A small push-button's fixed body goes into the rear wall of a game controller from outside, without tools, and must not turn or rattle. The wall is coated steel, 2.0 mm thick with 24.1 mm holes at 35 mm pitch; its outer face is the datum, in mm, outward positive. The body guides a plunger whose skirt is 18.1 across at +6.2 and 18.8 at -17.8, with feet at -13 that must land after 3 of travel, and two opposite hooked tongues, 6 wide, that catch at -17.8 and reach 20.4 across. The plunger is fitted before the body goes into the wall; midway between the tongues, its skirt has two notches about 8 wide, from the feet up to +2. The body also holds a snap-in switch, 10 x 7, whose flange sits at -16 and whose catches grip 1.95 behind it. A press may reach 100 N, and 12,000 are needed a year.

Polycarbonate suits a body that needs springy prongs and takes knocks, and the number justifies an injection mould with side actions for them.

A 27 mm rim bears on the wall and takes the press. Two prongs, 6 mm wide and 1.3 mm thick, are rooted at the floor and freed by 1.2 mm slits. They bend in about 0.76 mm, into the plunger's notches, to pass the hole: 1.5 x 1.3 x 0.76 / 13.2² = 0.9 % strain. Their ramps stay sprung by about 0.3 mm on the hole's inner edge, which stops rattle, and a square land below each ramp resists a hard pull. Four crush ribs, about 0.1 mm tight in the hole, stop turning.

The bore is 19.4 mm at the rim and tapers to 19.0 mm. The floor starts at -16 mm, which gives the 3 mm stroke, and is 1.8 mm thick, so the switch's catches have 0.15 mm to spare. It has a 10.2 x 7.2 mm cut-out for the switch and two 6.8 mm slots for the tongues.

CAD program (OpenSCAD, mm):

```openscad
// Menu housing.

$fn = 96;
eps = 0.01;

STEEL = 1.9;
MENU_BUTTON = 24;
HOLE_PLAY = 0.2;
RIM_LAP = 1.5;
RIM_H = 3.4;
BUTTON_WALL = 2.3;
FLOOR_Z = -16;
FLOOR_T = 1.8;
BARREL_PLAY = 0.3;
PRONG_W = 6;
PRONG_T = 1.3;
SLIT = 1.2;
BARB = 0.7;
// each prong's ramp stays sprung against the hole's edge, on thin and thick panels
RAMP_H = 0.9;
RAMP_W = 0.6;
PRELOAD = 0.15;
RIB_R = 0.6;
RIB_CRUSH = 0.04;
RIB_LEAD = 3;
TONGUE_W = 6;
SWITCH_CUT = [10.2, 7.2];
BASE_Z = FLOOR_Z - FLOOR_T;
DRAFT = 0.6;
SLOPE = tan(DRAFT);

function bore_radius(hole, z) = hole / 2 - BUTTON_WALL - (RIM_H - z) * SLOPE;

hole = MENU_BUTTON;
grip = STEEL;

barrel = (hole - BARREL_PLAY) / 2;
rim = hole / 2 + RIM_LAP;
edge = (hole + HOLE_PLAY) / 2;
top = RAMP_H / 2 - grip;
low = -RAMP_H / 2 - grip;
ramp = edge + PRELOAD;
foot = bore_radius(hole, FLOOR_Z);
tip = bore_radius(hole, top);

// arc that rounds the convex corner p between a and b, counterclockwise
function fillet(a, p, b, r, steps = 24) =
    let (
        u = (a - p) / norm(a - p),
        v = (b - p) / norm(b - p),
        half = acos(u * v) / 2,
        c = p + (u + v) / norm(u + v) * r / sin(half),
        start = p + u * r / tan(half) - c,
        from = atan2(start.y, start.x),
        sweep = 180 - 2 * half
    )
    [for (i = [0:steps]) c + r * [cos(from + sweep * i / steps), sin(from + sweep * i / steps)]];

module through_floor() {
    translate([0, 0, BASE_Z - eps])
        linear_extrude(FLOOR_T + 2 * eps)
            children();
}

// the ramp draws the rim down, and the land below it bears a hard pull
module prongs() {
    intersection() {
        rotate_extrude()
            polygon([
                [foot, FLOOR_Z - eps], [foot + PRONG_T, FLOOR_Z - eps],
                [foot + PRONG_T, FLOOR_Z], [tip + PRONG_T, low - 5],
                [edge + BARB, low - 0.5], [edge + BARB, low],
                [ramp + RAMP_W / 2, low], [ramp - RAMP_W / 2, top],
                [tip, top], [foot, FLOOR_Z],
            ]);
        translate([-hole, -PRONG_W / 2, FLOOR_Z - eps])
            cube([2 * hole, PRONG_W, -FLOOR_Z]);
    }
}

// for the plunger's tongues
module slots() {
    base_r = bore_radius(hole, BASE_Z);
    intersection() {
        rotate_extrude()
            polygon([
                [0, BASE_Z - eps], [base_r, BASE_Z - eps], [base_r, BASE_Z],
                [foot, FLOOR_Z], [foot, FLOOR_Z + eps], [0, FLOOR_Z + eps],
            ]);
        through_floor()
            difference() {
                square([TONGUE_W + 0.8, hole], center = true);
                square([hole, 2 * (foot - 3)], center = true);
            }
    }
}

// crush ribs
root = RIB_R - (STEEL + RAMP_H / 2) * SLOPE;

module rib() {
    rotate_extrude()
        polygon([
            [0, low - RIB_LEAD], [0.1, low - RIB_LEAD], [root, low],
            [root - low * SLOPE, 0], [root - low * SLOPE, eps], [0, eps],
        ]);
}

module ribs() {
    for (a = [45:90:315])
        rotate([0, 0, a])
            translate([edge + RIB_CRUSH - RIB_R, 0, 0])
                rib();
}

module shell() {
    rim_foot = [rim, 0];
    rim_top = [rim - 0.1, RIM_H];
    bore_top = [bore_radius(hole, RIM_H), RIM_H];
    bore_foot = [foot, FLOOR_Z];

    rotate_extrude()
        polygon(concat(
            [[0, BASE_Z], [barrel + BASE_Z * SLOPE, BASE_Z], [barrel, 0], rim_foot],
            fillet(rim_foot, rim_top, bore_top, 2.4),
            fillet(rim_top, bore_top, bore_foot, 0.4),
            [bore_foot, [0, FLOOR_Z]]
        ));
}

module housing() {
    difference() {
        union() {
            difference() {
                shell();
                translate([-hole, -PRONG_W / 2 - SLIT, FLOOR_Z])
                    cube([2 * hole, PRONG_W + 2 * SLIT, -FLOOR_Z]);
            }
            prongs();
            ribs();
        }
        slots();
        through_floor()
            square(SWITCH_CUT, center = true);
    }
}

housing();
```
